This is the body of a hand-operated three-jaw chuck on a welding positioner's faceplate. Heights are from the faceplate, which has a 140 mm recess 4 mm deep and three M10 threads on a 180 mm circle. Three steel sliders at 120° move radially in it. They are 23.9 mm wide, with an 8.2 mm groove in each flank centred 32 mm up, 15.6 mm apart at their floors, and their teeth reach down to 14.5 mm. Below runs a scroll, 390 mm across with a 210 mm bore, between 4.1 and 18.9 mm; it must turn freely, yet be clamped at 160 mm radius. A 4 mm retaining ring of 141 mm bore lies under it, fixed by three M4 screws on the 180 mm circle, each 30° clockwise from an M10 screw as seen from above. The jaws grip with 4 kN in all. Work of 200 kg may hang sideways, its centre 150 mm up. Grit and spatter fall on it; 200 a year.

A plate blank for this shape, 400 mm across and 46 mm thick, weighs 45 kg, and the finished body about 17 kg. At 200 a year a sand-casting pattern costs less than milling the rest away, and cast iron makes a good slideway for steel.

A disc 19 mm thick covers the scroll, and rails 50 mm wide and 5 mm higher stiffen it along the slots. The slots are I-shaped: 24 mm wide, with a 16 mm waist from 28 to 36 mm up, whose tongues hold the sliders down. Their floor is at 13 mm, clear of the teeth.

Below, a 209.9 mm hub is the scroll's journal, and a 139.93 mm spigot centres the body on the faceplate. The hanging work adds about 300 / (1.5 × 0.09) = 2.2 kN to an M10 screw; the heads are sunk. An M10 thread at 160 mm radius takes the clamping screw. The bore is 130 mm.

The model, in CadQuery:

```python
"""Chuck body."""

import math
import cadquery as cq

WIDE_SLIP = 0.07
RUN = 0.1                       # play of guides and plain journals
LEAD = 0.8                      # lead-in chamfer
EDGE_BREAK = 0.4
PITCH = {3: 0.5, 4: 0.7, 5: 0.8, 6: 1, 8: 1.25, 10: 1.5, 12: 1.75}
TAP_DRILL = {3: 2.5, 4: 3.3, 5: 4.2, 6: 5, 8: 6.8, 10: 8.5, 12: 10.2}
CLEARANCE = {3: 3.4, 4: 4.5, 5: 5.5, 6: 6.6, 8: 9, 10: 11}
COUNTERBORE = {5: (10, 5.5), 8: (14, 9), 10: (18, 11)}          # diameter, depth
CHUCK_D, CHUCK_BORE, CHUCK_UNDER, CHUCK_H, CHUCK_PCD = 400, 130, 19, 38, 180
RAIL_W, RAIL_H, RAIL_FILLET = 50, 5, 2
CHUCK_HUB_D, CHUCK_PILOT, CHUCK_PILOT_H = 210, 140, 3
RETAINER_T = 4
RETAINER_ANGLE = 30
JAW_W, WAIST_W, TONGUE_Z, SLOT_FLOOR = 24, 16, (28, 36), 13
LOCK_R = 160
LOCK_ANGLE = 150


def polar(radius, angle):
    return radius * math.cos(math.radians(angle)), radius * math.sin(math.radians(angle))


def circle_of(pcd, count, start=0):
    return [polar(pcd / 2, start + 360 * k / count) for k in range(count)]


CHUCK_SPOTS = circle_of(CHUCK_PCD, 3, 60)
RETAINER_SPOTS = circle_of(CHUCK_PCD, 3, RETAINER_ANGLE)
LOCK_SPOT = polar(LOCK_R, LOCK_ANGLE)
THREAD_DEPTH = {4: 10, 5: 10, 6: 14, 8: 14, 10: 14}


def drill_depth(size, depth):
    return depth + 2 * PITCH[size]


def tapped_hole(spots, size):
    """A blind thread over its tap drill."""
    depth = THREAD_DEPTH[size]
    return (
        spots.circle(size / 2).extrude(depth)
        .union(spots.circle(TAP_DRILL[size] / 2).extrude(drill_depth(size, depth)))
    )


def stepped(outside, inside):
    """A half section from steps (diameter, z from, z to), both listed upward."""
    rim = [(d / 2, z) for d, *ends in outside for z in ends]
    bore = [(d / 2, z) for d, *ends in inside for z in ends]
    return rim + bore[::-1]


RAIL_TOP = CHUCK_H + RAIL_H
CHUCK_SECTION = stepped(
    [(CHUCK_PILOT - WIDE_SLIP, -CHUCK_PILOT_H, RETAINER_T), (CHUCK_HUB_D - RUN, RETAINER_T, CHUCK_UNDER), (CHUCK_D, CHUCK_UNDER, RAIL_TOP)],
    [(CHUCK_BORE, -CHUCK_PILOT_H, RAIL_TOP)])


def three_bars(width, low, high):
    """Bars from the axis outward, one along each jaw."""
    bar = (
        cq.Workplane("XY", origin=(0, 0, low))
        .box(2 * CHUCK_D, width, high - low, centered=(False, True, False))
    )
    return (
        bar.union(bar.rotate((0, 0, 0), (0, 0, 1), 120))
        .union(bar.rotate((0, 0, 0), (0, 0, 1), 240))
    )


def chuck_field():
    """The three sectors that lie lower than the rails."""
    return (
        cq.Workplane("XY", origin=(0, 0, CHUCK_H))
        .circle(CHUCK_D)
        .extrude(2 * RAIL_H)
        .cut(three_bars(RAIL_W, CHUCK_H, CHUCK_H + 2 * RAIL_H))
        .faces("<Z").edges("%LINE")
        .fillet(RAIL_FILLET)
    )


def is_broken(edge):
    """Edges of the rim, of the upper bore and along the rail tops."""
    z = edge.Center().z
    radii = [math.hypot(p.x, p.y) for p in (edge.startPoint(), edge.endPoint())]
    rim, bore = (all(abs(r - d / 2) < 1e-3 for r in radii) for d in (CHUCK_D, CHUCK_BORE))
    return (
        (rim and round(z) not in TONGUE_Z)
        or (bore and z > CHUCK_H - 1e-3)
        or (edge.geomType() == "LINE" and z > RAIL_TOP - 1e-3)
    )


part = cq.Workplane("XZ").polyline(CHUCK_SECTION).close().revolve(360, (0, 0, 0), (0, 1, 0))
for z in (-CHUCK_PILOT_H, RETAINER_T):
    part = (
        part.edges("%CIRCLE")
        .filter(lambda edge: abs(edge.Center().z - z) < 1e-3)
        .sort(lambda edge: edge.radius())[-1]
        .chamfer(LEAD)
    )
part = part.cut(chuck_field())
for width, low, high in ((JAW_W, SLOT_FLOOR, TONGUE_Z[0]), (WAIST_W, *TONGUE_Z), (JAW_W, TONGUE_Z[1], RAIL_TOP)):
    part = part.cut(three_bars(width, low, high))
part = part.edges().filter(is_broken).chamfer(EDGE_BREAK)

top = cq.Workplane("XY", origin=(0, 0, CHUCK_H))
bore_d, bore_depth = COUNTERBORE[10]
part = (
    part.copyWorkplane(top)
    .pushPoints(CHUCK_SPOTS)
    .cboreHole(CLEARANCE[10], bore_d, bore_depth)
)
part = (
    part.edges("%CIRCLE")
    .filter(lambda edge: abs(edge.radius() - bore_d / 2) < 1e-3 and abs(edge.Center().z - CHUCK_H) < 1e-3)
    .chamfer(EDGE_BREAK)
)
part = part.cut(tapped_hole(cq.Workplane("XY", origin=(0, 0, RETAINER_T)).pushPoints(RETAINER_SPOTS), 4))
part = part.copyWorkplane(top).pushPoints([LOCK_SPOT]).hole(10)

result = part
```
